For quick shots the photographer looks through an open frame beside the camera, with his eye about 135 mm behind it; the picture is 84 x 112 mm, taken with a 135 mm lens. Take the hinge axis and the lens's height as datum. Two eyes on a post of the lens standard, whose side is 0.8 mm inboard of the hinge, have 1.6 mm bores, entered from above and from below, which end 12.2 mm above and below the datum. The rear sight is 40.9 mm outboard of the hinge and 11.5 mm up. For closing, the frame swings 180 degrees across the front. There it must pass a finder that stands 14 mm ahead of the hinge and finger rings that rise to 46.3 mm below the datum. It must stay open or folded by itself, outdoors, 1,000 a year.

With the eye 135 mm behind it, the frame should be about as large as the picture. I make it 81.7 x 113 mm between wire centres, so the opening is 80 x 111.5 mm and shows slightly less than the plate takes. It is centred on the rear sight.

It is one piece of 1.5 mm wire, with both ends turned towards each other into the eyes. The ends are sprung in and sit slightly cocked, so that friction holds the frame open or folded. Straight ends in line would miss this and turn loosely, for 0.1 mm of play in bores 2.8 mm deep lets them lean 2 degrees before they grip. So the wire is bent, and drawn, with both ends leaning 8 degrees towards the frame: 3 from end bends closed past square, and 5 from turning each inner side, crank and all, about its cross wire. The wire gives about as much when the ends are sprung into line, and the frame then comes within about 1 mm of the places given here fore and aft, and within 0.2 mm in height; with all 8 degrees in the end bends, its top would be 3 mm out. The 8 degrees give about 5 N mm of friction, twice the 2.4 N mm that the 6 g frame's weight brings at worst, when the hinge is level and the frame's centre of mass is 43 mm to the side of it. This calls for spring wire, and 301 stainless won't rust; black paint keeps it from glaring.

Cranks set the frame 20 mm off the hinge axis. Open, it stands 20 mm behind; folded, it lies 20 mm ahead and clears the finder by 5 mm. Its lower wire then passes 0.5 mm above the finger rings. Every bend has the same 2 mm centre-line radius, so one bending tool makes them all.

The model, in CadQuery:

```python
"""Wire frame, drawn open and free, as it is bent; its ends come on to the hinge axis when they are sprung into the eyes. x points forward, y outboard and z up; the hinge axis is at x = 71, y = 44.3, and the lens's height is z = 75."""

import cadquery as cq

AXIS_Z = 75
POST_OUT = 43.5
FRAME_WIRE, FRAME_HINGE, FRAME_X, FRAME_OUT, FRAME_Z = 1.5, (71, POST_OUT + 0.8), 51, 126, (30, 143)
EYES_Z = 13
EYE_DEPTH = 0.8
CRANKS_Z = 23
TURN, END_CLOSE = 0.0875, 0.57  # the spring set: a slope of 5 degrees for inner sides and cranks, and 3 degrees more over the ends' 10.8 mm


def bent(corners, r):
    """A wire through the corners, each rounded to r."""
    points = [cq.Vector(*c) for c in corners]
    edges, start = [], points[0]
    for before, corner, after in zip(points, points[1:], points[2:]):
        back, on = (before - corner).normalized(), (after - corner).normalized()
        reach = r * (back + on).Length / (back - on).Length
        a, b = corner + back * reach, corner + on * reach
        edges += [cq.Edge.makeLine(start, a), cq.Edge.makeTangentArc(a, corner - a, b)]
        start = b
    edges.append(cq.Edge.makeLine(start, points[-1]))
    return cq.Wire.assembleEdges(edges)


def frame_path():
    # Both ends are sprung and cocked in the eyes, which holds it open, or folded before the shutter; either way its cranks lie against the post
    (x, y), (low, high), over, under = FRAME_HINGE, FRAME_Z, AXIS_Z + CRANKS_Z, AXIS_Z - CRANKS_Z
    # where the spring set takes a fitted point above or below the lens, turned about its cross wire
    upper = lambda u, z: (u + TURN * (z - high), y, z - TURN * (u - FRAME_X))
    lower = lambda u, z: (u - TURN * (z - low), y, z + TURN * (u - FRAME_X))
    return bent([upper(x - END_CLOSE, AXIS_Z + EYES_Z - EYE_DEPTH), upper(x, over), upper(FRAME_X, over), (FRAME_X, y, high), (FRAME_X, FRAME_OUT, high), (FRAME_X, FRAME_OUT, low),
                 (FRAME_X, y, low), lower(FRAME_X, under), lower(x, under), lower(x - END_CLOSE, AXIS_Z - EYES_Z + EYE_DEPTH)], 2)


path = frame_path()
d = FRAME_WIRE

result = cq.Workplane(cq.Plane(path.startPoint(), cq.Vector(0, 1, 0), path.tangentAt(0))).circle(d / 2).sweep(path)
```
